Needed: the walking surface under a powered exoskeleton's foot, 40 a year, for dry clinic floors.

It goes under a flat aluminium sole plate. From the foot's centre line, X outward and Y rearward, the plate's corners are (−59, −268), (59, −268), (68, −259), (68, −128), (156, −34), (156, 52), (68, 112), (68, 150), (−68, 150) and (−68, −259). Radii are 4 mm at the toe, 12 at the heel and 20 elsewhere.

Four large windows lighten the plate, the longest 73 by 207 mm; about 20,000 mm² of metal remains. Six ring load cells, 19 mm across, stand on the plate, four of them round the corner screws. Their leads dip into the windows, to about 1 mm above the plate's underside. M4 screws end flush with the underside at (±57, −256), (±57, 138) and (62, −112). One foot may carry 1,400 N. The right plate is the left one turned over.

Grip and a closed underside are both wanted, so the tread follows the plate's whole outline and has no windows of its own. It keeps dirt off the sensors and leads above.

I cut it from 2 mm rubber sheet and glue it on. Under 1,400 N the plate's remaining metal presses on it with 1,400 / 20,000 = 0.07 MPa on average. At heel strike the two heel sensors carry nearly all of it. If the plate spreads each one's half over a 22 mm circle, less the 6 mm hole, that makes 1,400 / (2 × 352) = 2.0 MPa. Thin rubber sheet bears that too, and it adds little height or give beneath the sensors.

Five 6 mm holes lie over the M4 screws. A screw end that stands slightly proud then can't lift the rubber. Both faces are plain, so the same piece, turned over, fits the other foot.

CAD program (build123d, mm):

```python
"""Tread."""

from build123d import *

TREAD_T = 2
FOOT = [(-68, -259, 4), (-59, -268, 4), (59, -268, 4), (68, -259, 4), (68, -128, 20), (156, -34, 20), (156, 52, 20), (68, 112, 20), (68, 150, 12), (-68, 150, 12)]
FOOT_CORNERS = [(x, y) for y in (-256, 138) for x in (-57, 57)]
FOOT_SCREWS = [*FOOT_CORNERS, (62, -112)]
ADD = Mode.ADD


def outline(points):
    """A closed outline through (x, y) or (x, y, corner radius)."""
    with BuildSketch() as sketch:
        Polygon(*[p[:2] for p in points], align=None)
        for x, y, r in (p for p in points if len(p) > 2 and p[2]):
            fillet(sketch.vertices().sort_by_distance((x, y, 0))[0], r)
    return sketch.sketch


def discs(d, points=((0, 0),)):
    with BuildSketch() as sketch:
        with Locations(*points):
            Circle(d / 2)
    return sketch.sketch


def pad(sketch, low, high, mode=ADD, plane=Plane.XY):
    extrude(plane.offset(low) * sketch, amount=high - low, dir=plane.z_dir, mode=mode)


sketch = outline(FOOT) - discs(6, FOOT_SCREWS)
thickness = TREAD_T

with BuildPart() as part:
    pad(sketch, -thickness / 2, thickness / 2)

result = part.part
```
